This is the soft end of a prosthetic hand's middle finger, the part that touches what the wearer picks up, and it wears out first. It goes on a flat metal core, 8 mm wide and 2.6 mm thick, whose top is level with the last joint's axis. The core runs from 11.5 to 33 mm ahead of that axis and has a 1.1 mm barb on each edge, 16.5 mm ahead. At its root a 1.55 mm radius on each edge flares it to 11.1 mm. Where the core begins, the metal finger, a fork round the joint, is 18 mm wide and reaches from 3.1 mm below the axis to 3.3 mm above; only its two side walls, 1.1 mm thick, go down to 5.5 mm below. A natural middle finger ends 40 to 50 mm from this joint. The pad presses with 5.5 N, and the joint folds right into the palm. A clinic must change it in minutes; 200 are fitted a year, and many more as spares.

Grip, wear and quick changing point to a solid silicone pressing that snaps on. Its cavity copies the barbed core but is 0.2 mm smaller on each side, so the silicone closes behind the barbs; it pulls off by hand, with no screw or glue.

The tip ends 45 mm from the joint, which leaves 12 mm of plain silicone ahead of the metal. Under the core it is about 5 mm thick, so the pad can shape itself round a small object at 5.5 N. It starts at 18.2 mm wide, just covering the finger's edge, and tapers to about 14 mm before its round end. On top, a flat over the last 16 mm falls away like a nail. The root's underside is bevelled, because it would otherwise foul the finger when the joint folds.

The part in CadQuery (millimetres):

```python
"""Long fingertip."""

import math
import cadquery as cq

FORK_L = 11.5
CORE_HALF, CORE_Z, CORE_END = 4, (-2.6, 0), 33
BARB_X, BARB_L, BARB_H, CORE_FLARE = 16.5, 2.8, 1.1, 1.6  # the fingertip snaps over the core's barbs
NAIL_L, STRETCH = 16, 0.2  # silicone is drawn over its core by this much a side
MILL_R, SMALL_MILL_R = 1.55, 1.05  # inside corners left by the 3 and 2 mm cutters
SIDES = (1, -1)


def section(x, y0, y1, z0, z1, n, mid):
    """The outline across X: y0 to y1 wide at height mid, z0 to z1 high; n is 2 for an ellipse and 6 for nearly square."""
    y, half, edges = (y0 + y1) / 2, (y1 - y0) / 2, []
    for high in (z1 - mid, z0 - mid):
        fine = []
        for k in range(401):
            t = k * math.pi / 400
            rise = abs(math.sin(t)) ** (2 / n) if 0 < k < 400 else 0
            fine.append(cq.Vector(x, y + half * math.copysign(abs(math.cos(t)) ** (2 / n), math.cos(t)), mid + high * rise))
        run = [0]
        for a, b in zip(fine, fine[1:]):
            run.append(run[-1] + (b - a).Length)
        between = []
        for k in range(1, 12):
            s = run[-1] * k / 12
            i = sum(r <= s for r in run) - 1
            between.append(fine[i] + (fine[i + 1] - fine[i]) * ((s - run[i]) / (run[i + 1] - run[i])))
        ways = [cq.Vector(0, 0, way * high).normalized() * (run[-1] / 12) for way in SIDES]
        edges.append(cq.Edge.makeSpline([fine[0], *between, fine[-1]], tangents=ways, parameters=list(range(13)), scale=False))
    return cq.Wire.assembleEdges(edges)


def domed(row, depth):
    """Rows that close the end of a skin over depth."""
    x, y0, y1, z0, z1, n, mid = row
    y = (y0 + y1) / 2
    shares = (1, 0.99, 0.97, 0.93, 0.87, 0.8, 0.7, 0.6, 0.5, 0.4, 0.3, 0.2, 0.12)
    return [(x - depth * (1 - math.sqrt(1 - f * f)), y + (y0 - y) * f, y + (y1 - y) * f, mid + (z0 - mid) * f, mid + (z1 - mid) * f, n, mid) for f in shares]


def even(rows, count):
    """Rows at even steps, on curves through the given ones that never overshoot them."""
    steps = [math.hypot(b[0] - a[0], max(abs(v - u) for u, v in zip(a[1:5], b[1:5]))) for a, b in zip(rows, rows[1:])]
    rates = [[(v - u) / h for u, v in zip(a, b)] for a, b, h in zip(rows, rows[1:], steps)]
    slopes = [rates[0], *([2 * p * q / (p + q) if p * q > 0 else 0 for p, q in zip(a, b)] for a, b in zip(rates, rates[1:])), rates[-1]]
    out = []
    for i in range(count):
        s, k = i * sum(steps) / (count - 1), 0
        while k < len(steps) - 1 and s > steps[k]:
            s, k = s - steps[k], k + 1
        t, h = s / steps[k], steps[k]
        ends = zip(rows[k], rows[k + 1], slopes[k], slopes[k + 1])
        out.append([(1 + 2 * t) * (1 - t) ** 2 * a + t * (1 - t) ** 2 * h * p + t * t * (3 - 2 * t) * b + t * t * (t - 1) * h * q for a, b, p, q in ends])
    return out


def skin(rows, dome, count=20):
    """A smooth solid through rows, closed by a dome."""
    rows = rows[:-1] + domed(rows[-1], dome)
    return cq.Workplane(obj=cq.Solid.makeLoft([section(*r) for r in even(rows, count)]))


def fingertip_outside(length):
    mid = -1.8
    rows = [
        (FORK_L, -9.1, 9.1, -5.7, 3.5, 5, mid),
        (FORK_L + 2, -8.9, 8.9, -6.3, 3.6, 4, mid),
        (FORK_L + 5.5, -8.2, 8.2, -7.2, 3.7, 2.7, mid),
        (length - 10, -7.6, 7.6, -7.3, 3.4, 2.4, mid),
        (length, -6.9, 6.9, -6.5, 3, 2.4, mid),
    ]
    nail_x = max(length - NAIL_L, FORK_L + 3)
    nail = (
        cq.Workplane("XZ")
        .polyline([(nail_x - 2.5, 4.4), (nail_x, 2.3), (length + 1, 0.5), (length + 1, 4.4)])
        .close()
        .extrude(10, both=True)
        .edges(cq.selectors.NearestToPointSelector((nail_x, 0, 2.3)))
        .fillet(1)
    )
    # room for the closed fist
    fist = (
        cq.Workplane("XZ")
        .polyline([(FORK_L - 0.7, -2.3), (FORK_L + 4, -9), (FORK_L - 0.7, -9)])
        .close()
        .extrude(10, both=True)
    )
    return skin(rows, dome=6.5).cut(nail).cut(fist)


def fingertip_room():
    """Room for the tip core: flared where it leaves the fork, with a barb on each edge."""
    half, end = CORE_HALF - STRETCH, CORE_END - STRETCH
    side = [
        (FORK_L - 1, half + CORE_FLARE),
        (FORK_L, half + CORE_FLARE),
        (FORK_L, half),
        (BARB_X, half),
        (BARB_X, half + BARB_H),
        (BARB_X + 0.5, half + BARB_H),
        (BARB_X + BARB_L, half),
        (end, half),
    ]
    room = (
        cq.Workplane("XY", origin=(0, 0, CORE_Z[0] + STRETCH))
        .polyline(side + [(x, -y) for x, y in reversed(side)])
        .close()
        .extrude(CORE_Z[1] - CORE_Z[0] - 2 * STRETCH)
    )
    middle = (CORE_Z[0] + CORE_Z[1]) / 2
    corners = [(FORK_L, MILL_R), (BARB_X, SMALL_MILL_R), (BARB_X + BARB_L, MILL_R), (end, 3 - STRETCH)]
    for x, radius in corners:
        for way in SIDES:
            room = room.edges(cq.selectors.NearestToPointSelector((x, way * half, middle))).fillet(radius)
    return room


length = 45

result = fingertip_outside(length).cut(fingertip_room())
```
